Rear half of a lathe's belt guard, which also carries a hinged mains control box. Datum: the spindle's axis in the motor's face; x toward the motor, z up.

- Motor at x = 86: pilot 22 mm across, 2 high. Standoffs at x = 56.8 and 115.2 have 7.5 mm spigots and leave 2 mm for the guard.
- The front half meets it 14.15 mm before the motor's face. They are joined by 3.5 mm tapping screws, from the rear at (43.5, 33.5) and from the front at (97.5, 29), and by a 6-32 bolt at (43.5, -31.5).
- Motor pulley 30.5 mm across. The spindle pulley, 71 mm, stays open; the guard slides 9.15 mm toward it when the belt is changed.
- Control box: floor at z = 41. Its 3.6 mm lug turns on a 3.5 mm tapping screw at (117, 33.5), driven from the rear with a wave washer under its head, opens 45 degrees and must stay up. A 10-32 strip nut, 9 x 24 x 4, at x = 24 holds it shut.
- The belt is shifted by hand from above.
- 200 a year; flame-retardant.

Hinge, nut pocket, screw bosses and cover in one piece point to moulding, in flame-retardant ABS. At this volume the mould pays off slowly, but it replaces several brackets. Walls are 2 mm with 1 degree of draft, and the part opens at its rim.

The standoffs' shoulders trap the 2 mm rear wall against the motor. Their spigots are as long as the wall is thick and bear on the motor, so the screws' pull does not pass through the plastic. Holes of 7.8 and 22.3 mm clear spigots and pilot.

Toward the spindle the guard ends in an arc of 36.5 mm radius, centred 9.15 mm off the axis. With the motor slid right in, the arc still clears the 71 mm pulley by 1 mm.

The hinge boss stands back from the rim by nearly half the lug's thickness, and the rim beside it by 0.3 mm. The screw therefore squeezes the lug, and friction holds the box open. The boss at (97.5, 29) also stops the lug's tail at 45 degrees.

A window in the top, under the box, gives fingers access to the belt.

The part in CadQuery (millimetres):

```python
"""Rear guard. The origin is on the spindle's axis in the parting plane; the motor's face is at y = 14.15."""

import math
import cadquery as cq

INCH = 25.4
FRONT = cq.Vector(0, -1, 0)
BACK = cq.Vector(0, 1, 0)
CLEAR_10 = 5.2  # clearance for a number 10 screw
CASE_W = 53.3
CASE_L = 3 * INCH
SPINDLE_PULLEY_D = (71, 64)
MOTOR_X = 86
MOTOR_FACE = 105
MOTOR_PILOT = 22
MOTOR_BOLTS = 58.4
SPACER_T = 8
ARM_AT = CASE_W / 2 + SPACER_T
ARM_SLOTS = [(13, 32), (65, 85)]
STANDOFF_SPIGOT = 7.5
WALL, DRAFT, CORE_DRAFT = 2, 1, 0.6
GUARD_DEEP = (MOTOR_FACE - CASE_L - 0.5) / 2
GUARD_R, GUARD_TOP, GUARD_NOSE, GUARD_TOE = 38.5, 41, 17.5, 28
MOTOR_SLIDE = MOTOR_X - MOTOR_BOLTS / 2 - ARM_AT - ARM_SLOTS[0][0]  # the motor slides in this far to free the belt
GUARD_CLEAR = SPINDLE_PULLEY_D[0] / 2 + 1  # round the spindle pulley, with the motor slid right in
GUARD_BOLT, GUARD_TIE, HINGE, GUARD_BOSS = (43.5, -31.5), (43.5, 33.5), (117, 33.5), 7
LUG_W, LUG_T, GUARD_HOLE, GUARD_PILOT, BOX_SWING = 9, 3.6, 3.7, 2.65, 45
LUG_RIB = 65
TAIL_X = 7
TAIL_L = 20
HINGE_RELIEF = 0.3  # the rims stand apart beside the hinge, so that its screw squeezes the lug and the open box stays up
WINDOW_X, WINDOW_W = 71, 44  # under the control box, for shifting the belt
TAB_X = 24
TAB_NUT_W = 9
TAB_NUT_T = 4


def cored(x, z, d, depth):
    """A moulded hole from the parting, d across at its far end and with draft toward its mouth."""
    mouth = d / 2 + depth * math.tan(math.radians(CORE_DRAFT))
    return cq.Solid.makeCone(mouth, d / 2, depth, cq.Vector(x, 0, z), BACK)


SLOPE = math.tan(math.radians(DRAFT))
STANDOFFS = [(MOTOR_X - MOTOR_BOLTS / 2, 0), (MOTOR_X + MOTOR_BOLTS / 2, 0)]


def guard_outline(plane, inset, drawn_in=0):
    """The guard at its parting; an inset one runs out toward the spindle, where the belt passes.

    Draft brings every side in by drawn_in.
    """
    r, top = GUARD_R - inset - drawn_in, GUARD_TOP - inset - drawn_in
    nose, toe = GUARD_NOSE - 4 * inset + drawn_in, GUARD_TOE - 4 * inset + drawn_in
    corner = (top - HINGE[1]) * math.sqrt(0.5)
    return (
        plane.moveTo(MOTOR_X + r, 0)
        .lineTo(MOTOR_X + r, HINGE[1])
        .threePointArc((HINGE[0] + corner, HINGE[1] + corner), (HINGE[0], top))  # the control box swings round this corner
        .lineTo(nose, top)
        .lineTo(nose, drawn_in)
        .lineTo(toe, drawn_in)
        .lineTo(toe, -r)
        .lineTo(MOTOR_X, -r)
        .threePointArc((MOTOR_X + r * math.sqrt(0.5), -r * math.sqrt(0.5)), (MOTOR_X + r, 0))
        .close()
    )


def guard_block(inset, depth):
    """The outline carried toward -y, with draft."""
    parting = guard_outline(cq.Workplane("XZ"), inset)
    return guard_outline(parting.workplane(offset=depth), inset, depth * SLOPE).loft(ruled=True)


def guard_body():
    """The outside of the front half, which lies toward -y of the parting."""
    pulley_room = cq.Solid.makeCone(
        GUARD_CLEAR, GUARD_CLEAR + GUARD_DEEP * SLOPE, GUARD_DEEP, cq.Vector(MOTOR_SLIDE, 0, 0), FRONT
    )
    return (
        guard_block(0, GUARD_DEEP)
        .faces("<Y")
        .edges()
        .filter(lambda e: e.Center().x > GUARD_CLEAR)
        .fillet(1)
        .cut(pulley_room)
    )


GUARD_ROOM = GUARD_DEEP - WALL
TAB_NUT_TOP = GUARD_TOP - WALL - GUARD_ROOM * SLOPE
HINGE_CHEEK = LUG_T / 2 - (GUARD_TOP - HINGE[1] - GUARD_BOSS / 2) * SLOPE  # the hinge's bosses bear on the lug
SWING = math.radians(BOX_SWING)
TAIL_TOUCH = (-TAIL_X - GUARD_BOSS / 2 - 0.1, 3 - TAIL_L)
GUARD_STOP = (  # the lug's tail meets this boss when the box is open
    round(HINGE[0] + TAIL_TOUCH[0] * math.cos(SWING) + TAIL_TOUCH[1] * math.sin(SWING), 2),
    round(HINGE[1] - TAIL_TOUCH[0] * math.sin(SWING) + TAIL_TOUCH[1] * math.cos(SWING), 2),
)


def tab_pocket():
    """The walls that hold the tab's nut."""

    def block(x, top, w, h):
        return cq.Workplane(origin=(x, -GUARD_ROOM, top - h)).box(w, 2.8, h, centered=(True, False, False))

    return (
        block(TAB_X, TAB_NUT_TOP + 0.5, TAB_NUT_W + 2.8, TAB_NUT_T + 1.9)
        .cut(block(TAB_X, TAB_NUT_TOP + 0.5, TAB_NUT_W + 0.4, TAB_NUT_T + 0.7))
        # its ledge ends short of the pulley
        .cut(block(TAB_X + 0.6 - TAB_NUT_W / 2, TAB_NUT_TOP - TAB_NUT_T, TAB_NUT_W, TAB_NUT_T))
    )


def guard_shell():
    """What both halves have alike: walls, bosses, the tab nut's pocket, and the notches and the window in the top."""
    body = guard_body()
    shell = body.cut(guard_block(WALL, GUARD_ROOM))

    # the lug's slot
    slot_deep = LUG_T / 2 + 0.2
    shell = shell.cut(
        cq.Workplane("XZ", origin=(WINDOW_X, 0, GUARD_TOP - 2 * WALL))
        .rect(LUG_RIB, 2 * WALL, centered=False)
        .extrude(slot_deep)
    )
    shell = shell.cut(cq.Workplane("XZ").center(*HINGE).rect(2 * LUG_W, LUG_W).extrude(slot_deep))
    shell = shell.cut(
        cq.Workplane("XZ", origin=(HINGE[0], 0, 0)).rect(LUG_W, HINGE[1], centered=False).extrude(HINGE_RELIEF)
    )

    for (x, z), short in ((GUARD_BOLT, 0), (GUARD_TIE, 0), (GUARD_STOP, 0), (HINGE, HINGE_CHEEK)):
        shell = shell.union(
            cq.Workplane(
                obj=cq.Solid.makeCone(
                    GUARD_BOSS / 2,
                    GUARD_BOSS / 2 + GUARD_ROOM * SLOPE,
                    GUARD_ROOM - short,
                    cq.Vector(x, -short, z),
                    FRONT,
                )
            )
        )

    shell = shell.union(tab_pocket().intersect(body))
    shell = shell.cut(
        cq.Workplane("XY", origin=(TAB_X, 0, GUARD_TOP)).circle(CLEAR_10 / 2).extrude(-2 * WALL)
    )

    window_h = GUARD_ROOM - 1.5
    window_in = window_h / math.tan(math.radians(80))
    window = (
        cq.Workplane("XY", origin=(WINDOW_X, 0, GUARD_TOP))
        .polyline(
            [
                (-WINDOW_W / 2, 0),
                (-WINDOW_W / 2 + window_in, -window_h),
                (WINDOW_W / 2 - window_in, -window_h),
                (WINDOW_W / 2, 0),
            ]
        )
        .close()
        .extrude(-2 * WALL)
    )
    return shell.cut(window)


guard = guard_shell().mirror("XZ")
for x, z in (GUARD_BOLT, GUARD_TIE, HINGE):
    guard = guard.cut(cored(x, z, GUARD_HOLE, GUARD_DEEP))
guard = guard.cut(cored(*GUARD_STOP, GUARD_PILOT, GUARD_ROOM))
guard = guard.cut(
    cq.Workplane("XZ").pushPoints(STANDOFFS).circle((STANDOFF_SPIGOT + 0.3) / 2).extrude(-GUARD_DEEP)
)
guard = guard.cut(cq.Workplane("XZ").center(MOTOR_X, 0).circle((MOTOR_PILOT + 0.3) / 2).extrude(-GUARD_DEEP))

result = guard
```
